- Job: grips pipe that lies level across a bench vise, and stops it from turning. One sits on each jaw, facing its twin.
- Datum: centre of the seat's floor.
- Seat: pocket 26.5 mm wide and 46.5 mm high with R2.2 corners, and one central M5 hole with 11 mm of thread.
- The two seat floors are 39 mm apart when the vise is shut, and the pair must not touch then.
- The vise's slide passes 32 mm below the centre; pipe must clear it.
- Pipe: 13.7 to 60.3 mm outside diameter, steel.
- Load: up to 17 kN straight onto the pipe.
- Replaceable by the owner. Workshop damp and filings.
- Needed: 8,000 a year.

One V can't suit pipe from 13.7 to 60.3 mm in a 46 mm height, so there are two: a large one, 26 mm across its mouth, above a small one of 9 mm. Both are stepped, and the steps' edges bite into the pipe against turning.

At 16 mm thick, a pair stays 7 mm apart when the vise is shut. The small Vs then close on 11.2 mm, below the smallest pipe. A 60.3 mm pipe rests on the large V's outer edges, centred 6 mm above the datum, and clears the slide by nearly 8 mm.

The steps run straight across the 26 mm width, without undercut, so investment casting forms them with the screw hole. The steel is 42CrMo4, hardened and blackened.

The M5 screw's head sits in a 10.5 mm counterbore that leaves 4 mm of steel. It lies below the bottom of the V, clear of the pipe.

The model, in OpenSCAD:

```openscad
// Pipe jaw. Its back on z = 0; y is up. A large and a small stepped V.

$fn = 96;

CBORE_R = 0.5;
PIPE_W = 26;
PIPE_H = 46;
PIPE_T = 16;
PIPE_R = 2;
PIPE_STEPS = [[23, 16], [19, 14.5], [16, 13], [13, 11.5], [10, 10], [0, 11.5], [-2.5, 13], [-5, 14.5], [-7, 16], [-9.5, 14.5],
              [-11.5, 13], [-16.5, 14.5], [-18.5, 16]];  // from the top: [height, thickness below it]
PIPE_CBORE = 10.5;
PIPE_FLOOR = 4;
M5_CLEAR = 5.5;
EPS = 0.01;

ends = [for (i = [1 : len(PIPE_STEPS) - 1]) PIPE_STEPS[i][0], -PIPE_H / 2];
steps = [for (i = [0 : len(PIPE_STEPS) - 1])
    each [[PIPE_STEPS[i][0], PIPE_STEPS[i][1]], [ends[i], PIPE_STEPS[i][1]]]];

module stepped_profile() {
    polygon(concat([[-PIPE_H / 2, 0], [PIPE_H / 2, 0]], steps));
}

module outline() {
    offset(r = PIPE_R)
        square([PIPE_W - 2 * PIPE_R, PIPE_H - 2 * PIPE_R], center = true);
}

// Counterbored screw hole, with a rounded corner around the floor
module screw_hole() {
    translate([0, 0, -EPS])
        cylinder(d = M5_CLEAR, h = PIPE_FLOOR + 2 * EPS);
    rotate_extrude()
        hull() {
            translate([0, PIPE_FLOOR])
                square([PIPE_CBORE / 2 - CBORE_R, CBORE_R]);
            translate([PIPE_CBORE / 2 - CBORE_R, PIPE_FLOOR + CBORE_R])
                intersection() {
                    circle(r = CBORE_R);
                    translate([0, -CBORE_R])
                        square(2 * CBORE_R);
                }
            translate([0, PIPE_FLOOR + CBORE_R])
                square([PIPE_CBORE / 2, PIPE_T - PIPE_FLOOR - CBORE_R + EPS]);
        }
}

module jaw() {
    difference() {
        intersection() {
            rotate([90, 0, 90])
                linear_extrude(PIPE_W + 2 * EPS, center = true)
                    stepped_profile();
            translate([0, 0, -EPS])
                linear_extrude(PIPE_T + 2 * EPS)
                    outline();
        }
        screw_hole();
    }
}

jaw();
```
